At each end of an actuator's travel a cushion has to stop the sliding table, taking 3.3 J from a driven overrun at 400 mm/s or 10 J from a falling payload, at 0 to 40 °C. It stands on a flat metal seat inside a 39 mm bore, round a turning 12 mm screw; the seat has four blind holes, 3 mm across and 3 mm deep, 11.5 mm from the axis and 90° apart. The part that strikes it is 30 mm across flats and at one end has four M3 screws on a 21 mm square, at 45° to those holes, in 6.3 mm counterbores, which are fitted and driven past the cushion; 4,000 cushions are needed a year.

A block of elastomer soaks up both blows without a spring or a guide, so I mould a ring in TPU of 85 Shore A. It is 12 mm thick. I estimate that the 10 J fall squeezes it 5.3 mm, or 44%, still to be tested.

Rubber needs somewhere to go. A 32 mm outside leaves 3.5 mm to the bore wall, and an 18 mm hole leaves 3 mm round the screw. Four notches of 3.5 mm radius let the screws and their driver past, and keep the rubber off the counterbores' edges.

Four moulded pegs hold the ring and set its angle, so no metal lies in the crush path. They are 3.4 mm across for a press fit in the 3 mm holes, and 2.1 mm long. Squeezed in, they grow to about 2.5 mm and stay off the floor, so the ring lies flat on its seat. The sides have 1° of draft.

CAD program (OpenSCAD, mm):

```openscad
/*
Damper. Urethane, 85 Shore A, with room to bulge and no metal in its way.
It stops a driven overrun at full speed (3.3 J) in 3.3 mm, and the payload's fall over the whole stroke (10 J) in 5.3 mm.
*/

$fn = 96;

LEAD_IN = 0.5;
RUBBER_PRESS = 0.2;  // by which a peg is larger than its hole, a side
NUT_PITCH = 21;
DAMPER_D = 32;
DAMPER_BORE = 18;
DAMPER_T = 12;
DAMPER_NOTCH_R = 3.5;
DAMPER_DRAFT = 1;
PEG_D = 3;
PEG_L = 2.1;
PEG_R = 11.5;

lean = DAMPER_T * tan(DAMPER_DRAFT);
eps = 0.01;

// A drafted cutter with radii r1 at z = 0 and r2 at z = DAMPER_T, run on past both faces.
module drafted_cutter(r1, r2) {
    run_on = eps * (r2 - r1) / DAMPER_T;
    translate([0, 0, -eps])
        cylinder(h = DAMPER_T + 2 * eps, r1 = r1 - run_on, r2 = r2 + run_on);
}

module peg() {
    r = PEG_D / 2 + RUBBER_PRESS;
    rotate_extrude()
        polygon([
            [0, -PEG_L],
            [r - LEAD_IN, -PEG_L],
            [r, -PEG_L + LEAD_IN],
            [r, eps],
            [0, eps]
        ]);
}

// The damper without its bore. Its notches let the nut's screws pass and spare it their counterbores; four pegs hold and clock it.
module damper_skin() {
    difference() {
        cylinder(h = DAMPER_T, r1 = DAMPER_D / 2, r2 = DAMPER_D / 2 - lean);
        for (x = [-1, 1], y = [-1, 1])
            translate([x * NUT_PITCH / 2, y * NUT_PITCH / 2, 0])
                drafted_cutter(DAMPER_NOTCH_R, DAMPER_NOTCH_R + lean);
    }
    for (a = [0, 90, 180, 270])
        rotate([0, 0, a])
            translate([PEG_R, 0, 0])
                peg();
}

module damper_core() {
    drafted_cutter(DAMPER_BORE / 2 + lean, DAMPER_BORE / 2);
}

difference() {
    damper_skin();
    damper_core();
}
```
